- The right control surface of a tailless drone; it swings 25 degrees each way at up to 25 m/s.
- Datum: hinge-line point O. u runs outward along the hinge, which is swept back 28 degrees; v forward; z up.
- Hinge: film 0.1 thick and 22 wide, centred on the hinge line, glued on top.
- Drive: carbon tube 5 across, 400 long, from u 10.5 at v -7, z -5.6, glued in. A sleeve on it fills the space inboard of u 23.
- Wing's underside at the hinge: z -9.7. Its rear face begins 1.2 ahead of the hinge line and slopes forward going down, 25 degrees off upright. For trim, the trailing edge lies 3.5 above the hinge line, 58 behind it.
- Outboard, a winglet's face runs fore and aft, 375 to the right of O.
- Propeller: 178 across, axis 66 inboard of O and 8 above; its disc begins 66 aft of O.
- Lasting torque 0.06 N m, peak 0.18.
- 1,500 a year, outdoors.

The tube carries the torque, so the body only has to hold its shape and be light. That suits steam-moulded expanded polypropylene of 30 g/L.

The section is a wedge, 9.7 mm deep at the hinge and 3.2 at the trailing edge. The tube lies in a groove 5.1 wide that is open below, so it is laid in with glue and not threaded through 400 mm of foam.

At full chord the inner trailing edge would reach into the propeller's disc. The root is therefore cut back, and reaches full chord only at u 97.

The tip needs care as well. The hinge is swept but the winglet's face is not, so going down swings the underside toward the winglet. The gap is 2 mm in front and 3.6 at the rear, and below a 1 mm land the end face leans inboard by 12 degrees.

CAD program (build123d, mm):

```python
"""Right elevon."""

import functools
import math
from build123d import *

def sin(angle):
    return math.sin(math.radians(angle))


def cos(angle):
    return math.cos(math.radians(angle))


def tan(angle):
    return math.tan(math.radians(angle))


FOAM_DRAFT = 1.5
GLUE = 0.05  # bond line in round seats
HINGE_SWEEP = 28
HINGE_X = 66
ELEVON_CHORD = 58
SLIT_X = 441  # where the winglet begins
HINGE_BOTTOM = -9.7
TRAIL_HALF = 1.6
REFLEX = 3.5  # height of the trailing edge above the hinge line
FILM_T = 0.1
FILM_W = 22
HINGE_GAP = 1.2
LAND = -FILM_T / 2  # height of the flats that the film is glued on
ELEVON_CORNER, ELEVON_TIP_R = 97, 5
SLIT_FRONT, SLIT_REAR = 2, 3.6
TIP_LAND, TIP_LEAN = 1, 12  # going down, the swept elevon swings its underside toward the winglet, so its tip leans inboard below a land
PRINT_D, PRINT_DEPTH, PRINT_PITCH, PRINT_COUNT = 5, 0.15, 20, 16  # round prints of the mould's steam nozzles
PRINT_ROWS = [(100, -17), (110, -33), (120, -49)]  # u and v of each row's first print on the elevon
STIFFENER_D = 5
STIFFENER_FROM = 10.5
STIFFENER_L = 400
STIFFENER_V = -7
STIFFENER_Z = -5.6
SPAR_GLUE = 0.2
HORN_REAR = -10
KEEL_TO = 23
ELEVON_SLOPE = (REFLEX + TRAIL_HALF - LAND) / (ELEVON_CHORD - FILM_W / 2)


def elevon_top(front, rear, rise=0.0):
    """The elevon's upper skin from v = front to v = rear: the film's flat, then the reflexed tail."""
    return [(front, LAND + rise), (-FILM_W / 2, LAND + rise), (rear, LAND + rise - (rear + FILM_W / 2) * ELEVON_SLOPE)]


def slit_u(v, gap):
    """Where the elevon ends, that far inboard of the winglet."""
    return (SLIT_X - gap - HINGE_X - v * sin(HINGE_SWEEP)) / cos(HINGE_SWEEP)


def elevon_outline():
    """At its root the elevon ends at the sleeve on the torque tube."""
    root, rear = KEEL_TO + SPAR_GLUE, -ELEVON_CHORD - 0.5
    return [(root, 1), (root, HORN_REAR + (rear - HORN_REAR) * root / ELEVON_CORNER), (ELEVON_CORNER + 1, rear), (slit_u(-ELEVON_CHORD, SLIT_REAR), rear), (slit_u(1, SLIT_FRONT), 1)]


def tip_relief():
    """The leaning face under the elevon's tip; its normal points at the winglet."""
    rear, front = (Vector(u, v, LAND - TIP_LAND) for u, v in elevon_outline()[-2:])
    return Plane(front, z_dir=Vector(0, 0, -1).rotate(Axis((0, 0, 0), front - rear), TIP_LEAN - 90))


def elevon_prints():
    return [(u + k * PRINT_PITCH, v) for u, v in PRINT_ROWS for k in range(PRINT_COUNT)]


def nose_v(depth):
    """Where the elevon's nose lies, that far under the film."""
    return -HINGE_GAP - depth * tan(FOAM_DRAFT)


@functools.cache
def make_right_elevon():
    """In the hinge's frame: x along the hinge line, y forward."""
    with BuildPart() as elevon:
        with BuildSketch(Plane.YZ):
            Polygon(*elevon_top(-HINGE_GAP, -ELEVON_CHORD), (-ELEVON_CHORD, REFLEX - TRAIL_HALF), (nose_v(LAND - HINGE_BOTTOM), HINGE_BOTTOM), align=None)
        extrude(amount=480, dir=(1, 0, 0))
        with BuildSketch(Plane.XY.offset(-12)) as outline:
            Polygon(*elevon_outline(), align=None)
            fillet(outline.vertices().sort_by(Axis.X)[-1], ELEVON_TIP_R)
        extrude(amount=24, mode=Mode.INTERSECT)
        split(bisect_by=tip_relief(), keep=Keep.BOTTOM)
        with BuildSketch(Plane.YZ.offset(STIFFENER_FROM)):
            with Locations((STIFFENER_V, STIFFENER_Z - STIFFENER_D)):
                SlotCenterToCenter(2 * STIFFENER_D, STIFFENER_D + 2 * GLUE, rotation=90)
        extrude(amount=STIFFENER_L + 0.6, mode=Mode.SUBTRACT)
        with BuildSketch(Plane((0, 0, LAND - FILM_W / 2 * ELEVON_SLOPE), x_dir=(1, 0, 0), z_dir=(0, ELEVON_SLOPE, 1))):
            with Locations(*elevon_prints()):
                Circle(PRINT_D / 2)
        extrude(amount=PRINT_DEPTH, both=True, mode=Mode.SUBTRACT)
    return elevon.part


result = make_right_elevon()
```
